A folding drone arm is held open by a hand lever, and this link ties that lever to the hinge fork. Datum: the arm's hinge bolt; X along the arm, Y toward the lock, Z along the bolt.

The link turns on an 8 mm bolt at X 36, Y 66. It carries the lever on a 5 mm pin, 36 mm long, at X 94, Y 66. The lever is 31 mm wide, centred on Z 0, and swings 62° away from the arm. Between the two pivots lies the roller that the lever hooks: 12 mm across, 40 mm long, centred at X 76, Y 67.5. It is an eccentric, turned up to a quarter either way to set the pull; that shifts its centre by up to 0.8 mm along X and 0.8 mm outward. Lugs hold its ends from Z ±20 outward; nearer the hinge their cast faces stand closer, at Z ±19.1 by X 67 and ±18.5 at X 46, where they start. The link must fit between them. To open, the link swings 16° outward. The arm root's flange, from X 46 to 52 and up to Y 52, stops it at both ends of that swing.

It pulls 1.2 kN at rest; allow 2.2 kN at full thrust. Expect pesticides and daily washing. 80,000 a year.

The pull runs straight through the roller's place, so the link has to go round it. I fold it as a channel from 2 mm stainless 304: two sides with the pivot holes, joined by a back at Y 90 to 92. A progressive die pierces, notches and folds it.

The channel is 36 mm wide outside. That leaves 2 mm to each lug beside the roller, 0.5 mm where the lugs start at X 46, and 0.5 mm each side of the lever. The sides are notched up to Y 74.5 over the roller, which clears it by 1 mm as drawn and by 0.2 mm with the roller turned a quarter. Turned much further, the roller would touch the link, with no more pull to gain.

That notch is the weakest section, and its centre lies 21 mm off the line of pull. At 2.2 kN the bending moment is 46 N m, and with the direct pull the notch's edge sees about 170 MPa. Annealed 304 yields above 200, so the link holds without thicker sheet. Pivot holes have 0.2 mm of play. Tumbling takes off the burrs that a hand would meet.

The part in CadQuery (millimetres):

```python
"""Lock link."""

import math
import cadquery as cq

LINK_BOLT = 8
LOCK_Y = 66
LINK_X = 36
LEVER_X = 94
LEVER_PIN = 5
LINK_T = 2
LINK_HALF = 18
LINK_BACK = 92
LINK_WEB = (44, 112)
LINK_SIDE = [(44, 88), (43, 84, 2), (28, 72, 6), (28, 62, 6), (33, 46, 2), (41, 46, 2), (42, 57, 1.5), (47, 57, 1.5), (48, 52, 1.5), (55, 52, 3), (66, 62, 3), (68, 74.5, 5), (83, 74.5, 5), (86, 59, 4), (101, 59, 6), (112, 74, 4), (112, 88)]

LINK_HOLES = [(LINK_X, LINK_BOLT + 0.2), (LEVER_X, LEVER_PIN + 0.2)]

bend = LINK_BACK - 2 * LINK_T
bend_z = LINK_HALF - 2 * LINK_T
outer = 2 * LINK_T * math.sqrt(0.5)
inner = LINK_T * math.sqrt(0.5)

# Web with its two bends
web = (
    cq.Workplane("YZ", origin=(LINK_WEB[0], 0, 0))
    .moveTo(bend, -LINK_HALF)
    .threePointArc((bend + outer, -bend_z - outer), (LINK_BACK, -bend_z))
    .lineTo(LINK_BACK, bend_z)
    .threePointArc((bend + outer, bend_z + outer), (bend, LINK_HALF))
    .lineTo(bend, LINK_HALF - LINK_T)
    .threePointArc((bend + inner, bend_z + inner), (LINK_BACK - LINK_T, bend_z))
    .lineTo(LINK_BACK - LINK_T, -bend_z)
    .threePointArc((bend + inner, -bend_z - inner), (bend, -LINK_HALF + LINK_T))
    .close()
    .extrude(LINK_WEB[1] - LINK_WEB[0])
)

# Side plates
side = (
    cq.Workplane("XY", origin=(0, 0, LINK_HALF - LINK_T))
    .polyline([p[:2] for p in LINK_SIDE])
    .close()
    .extrude(LINK_T)
)
for x, y, radius in (p for p in LINK_SIDE if len(p) > 2):
    corner = cq.selectors.NearestToPointSelector((x, y, LINK_HALF - LINK_T / 2))
    side = side.edges("|Z").edges(corner).fillet(radius)

link = web.union(side).union(side.mirror("XY"))

# Bolt and lever pin holes
for x, d in LINK_HOLES:
    link = link.cut(cq.Workplane("XY").center(x, LOCK_Y).circle(d / 2).extrude(LINK_HALF + 1, both=True))

result = link
```
